The body of a racing quadcopter is a narrow box, and this is its long side. 3,000 a year, for left and right. Coordinates: y aft from the craft's centre, z up from the floor plate's upper face.

- Floor plate 3 mm thick, with slots 9.3 x 1.7 mm at y = -80, -34 and 60.
- Top plate at z = 20, 1.5 mm thick, from y = -59.3 aft; the same slots at y = -34 and 60.
- Nose plate at z = 35, 2 mm thick; the same slot at y = -80.
- Four wires enter from each arm at y = ±48, within 8 mm of the floor.
- Right side: a circuit-board tongue 18 mm wide comes out at y = 0, its upper face at z = 6; a plug stands on it outside the wall. Left side: a USB port at the same place.
- A camera pivots at y = -78.8, z = 19. Its pivot screw, and a second screw 7 mm away at 65 degrees above aft, need a 1.5 mm key from outside.
- Propeller tips pass 3 mm outside the wall.
- Two battery straps, 20 mm wide, go through the top plate at y = -0.5 and 28.5 and cross under it down to z = 18.5, wholly inside the walls.

Both sides need an opening at y = 0, so one flat piece can serve left and right. A window 24 mm wide and 15 mm high leaves 3 mm on each side of the tongue and 9 mm above it. It is open at the bottom, as are the round-topped notches for the wires, 11 mm wide and 8 mm high. The wall can therefore be lowered over parts already wired.

The material is 1.5 mm phenolic laminate, routed. It fits the 1.7 mm slots, and nothing stands out towards the propellers. Tabs 8 mm long locate it, with a cutter relief at each root so that the edges seat fully. The lower tabs stop 0.2 mm short of the floor plate's underside.

Three slanted vents, 2 mm wide, cross the nose. The middle one is centred on the pivot and leans at 64 degrees, so the key reaches both screws through it.

The weak place is over the window, where 5 mm of solid laminate stands. The wall has no slots for the straps, since they pass inside it; a slot 1.6 mm high over the window would leave strips of only 1.8 and 1.6 mm. The wall needs care until the top plate is on.

The model, in CadQuery:

```python
"""Side wall. Flat: x is the craft's y, y the height above the floor plate's upper face."""

import cadquery as cq

SIDES = (1, -1)
BASE_T, TOP_T, WALL_T, DECK_T = 3, 1.5, 1.5, 2  # the base is the floor plate, the deck the nose plate
POST_H, NOSE_POST_H = 20, 35
STEP_Y = -59.5  # the top plate starts here, and the walls rise ahead of it
WALL_NOSE_Y, WALL_FOOT_Y, WALL_END_Y = -97, -93.5, 71.5
TAB_L, TAB_PLAY, RELIEF_R = 8, 0.2, 0.8
NOSE_TAB_Y, MID_TAB_Y, TAIL_TAB_Y = -80, -34, 60
M2_HOLE = 2.2
NOTCH_Y, NOTCH_W, NOTCH_H = 48, 11, 8
WINDOW_W, WINDOW_H = 24, 15
VENT_Y, VENT_Z, VENT_PITCH, VENT_L, VENT_W, VENT_SLANT = -78.8, 19, 8.4, 19.5, 2, 64


def rounded(corners):
    """A wall through (x, y, radius) corners."""
    plate = cq.Workplane("XY").polyline([(x, y) for x, y, _ in corners]).close().extrude(WALL_T)
    for x, y, r in corners:
        if r:
            plate = plate.edges(cq.selectors.NearestToPointSelector((x, y, WALL_T / 2))).fillet(r)
    return plate


def with_tabs(plate, tabs):
    """Adds tabs (place, edge, height) to a wall's outline, with a cutter relief at each root."""
    for at, edge, height in tabs:
        reliefs = [(at + s * (TAB_L / 2 + RELIEF_R), edge) for s in SIDES]
        plate = plate.cut(cq.Workplane("XY").pushPoints(reliefs).circle(RELIEF_R).extrude(WALL_T))
        plate = plate.union(
            cq.Workplane("XY").center(at, edge + height / 2).rect(TAB_L, abs(height)).extrude(WALL_T)
        )
    return plate


outline = [(WALL_FOOT_Y, 0, 0), (-WINDOW_W / 2, 0, 0), (-WINDOW_W / 2, WINDOW_H, 1), (WINDOW_W / 2, WINDOW_H, 1), (WINDOW_W / 2, 0, 0),
           (WALL_END_Y, 0, 0), (WALL_END_Y, POST_H, 0), (STEP_Y, POST_H, 1), (STEP_Y, NOSE_POST_H, 1), (WALL_FOOT_Y, NOSE_POST_H, 1),
           (WALL_NOSE_Y, 28, 4), (WALL_NOSE_Y, 7, 4)]
tabs = [(y, 0, TAB_PLAY - BASE_T) for y in (NOSE_TAB_Y, MID_TAB_Y, TAIL_TAB_Y)]
tabs += [(MID_TAB_Y, POST_H, TOP_T), (TAIL_TAB_Y, POST_H, TOP_T), (NOSE_TAB_Y, NOSE_POST_H, DECK_T - TAB_PLAY)]

notches = (
    cq.Workplane("XY")
    .pushPoints([(s * NOTCH_Y, 0) for s in SIDES])
    .slot2D(2 * NOTCH_H, NOTCH_W, 90)
    .extrude(WALL_T)
)
vents = (
    cq.Workplane("XY")
    .center(VENT_Y, VENT_Z)
    .rarray(VENT_PITCH, 1, 3, 1)
    .slot2D(VENT_L, VENT_W, VENT_SLANT)
    .extrude(WALL_T)
)
screw_hole = cq.Workplane("XY").center(-78.5, NOSE_POST_H - 2.5).circle(M2_HOLE / 2).extrude(WALL_T)

result = with_tabs(rounded(outline), tabs).cut(notches).cut(vents).cut(screw_hole)
```
